A panel gauge hangs in a 42 mm hole in a 3 mm plastic lid, and this part pulls its bezel down from behind. Taking the lid's underside as datum, the gauge's 41 mm body ends 17 mm below. From its back a stem with an 11 mm square comes out on the centre line. Two M3 studs, 14 mm either side of centre, project 9 mm and take lock nuts 4 mm high. The clamp must bear on the lid outside the hole and stay put while a fitting is tightened on the stem. It sits in a dry, ventilated box that vibrates lightly. Yearly need: 3,000.

What is needed is a bridge that stands on the lid and is pulled up by the studs. I cut it from 2 mm steel, bend it into a U and zinc plate it. A moulded bridge would need its own tool and could creep under the nuts. The legs are 20 mm high, which leaves 1 mm between the gauge's back and the bridge, so the nuts load the bezel and never bottom on the case. Their inner faces stand 44 mm apart, 1 mm outside the lid's hole on each side and 1.5 mm clear of the gauge body. The 34 mm width spreads the load on the plastic. The centre hole is 16.5 mm because the stem's square measures 15.6 mm across its corners. The 3.4 mm stud holes end more than 4 mm from the bends, so bending does not distort them.

The model, in FreeCAD:

```python
"""Gauge clamp, the way up it hangs in the box.

Z = 0 is the bridge's lower face; the legs' ends, at Z = 20, meet the lid's underside.
"""

import FreeCAD as App
import Part
from FreeCAD import Vector

M3_HOLE = 3.4
STUD_Y = 14
CLAMP_T, CLAMP_W, CLAMP_SPAN, CLAMP_H, CLAMP_HOLE = 2, 34, 48, 20, 16.5


def rounded_block(span, z, radius):
    """Block standing on height z, with its two bottom edges along X rounded."""
    block = Part.makeBox(CLAMP_W, span, CLAMP_H, Vector(-CLAMP_W / 2, -span / 2, z))
    edges = [
        e for e in block.Edges
        if abs(e.CenterOfMass.z - z) < 1e-4 and abs(abs(e.CenterOfMass.y) - span / 2) < 1e-4
    ]
    return block.makeFillet(radius, edges)


outer = rounded_block(CLAMP_SPAN, 0, 2 * CLAMP_T)
inner = rounded_block(CLAMP_SPAN - 2 * CLAMP_T, CLAMP_T, CLAMP_T)
p = outer.cut(inner)

for y, diameter in ((0, CLAMP_HOLE), (-STUD_Y, M3_HOLE), (STUD_Y, M3_HOLE)):
    p = p.cut(Part.makeCylinder(diameter / 2, 3 * CLAMP_T, Vector(0, y, -CLAMP_T)))

result = p.removeSplitter()
Part.show(result)
```
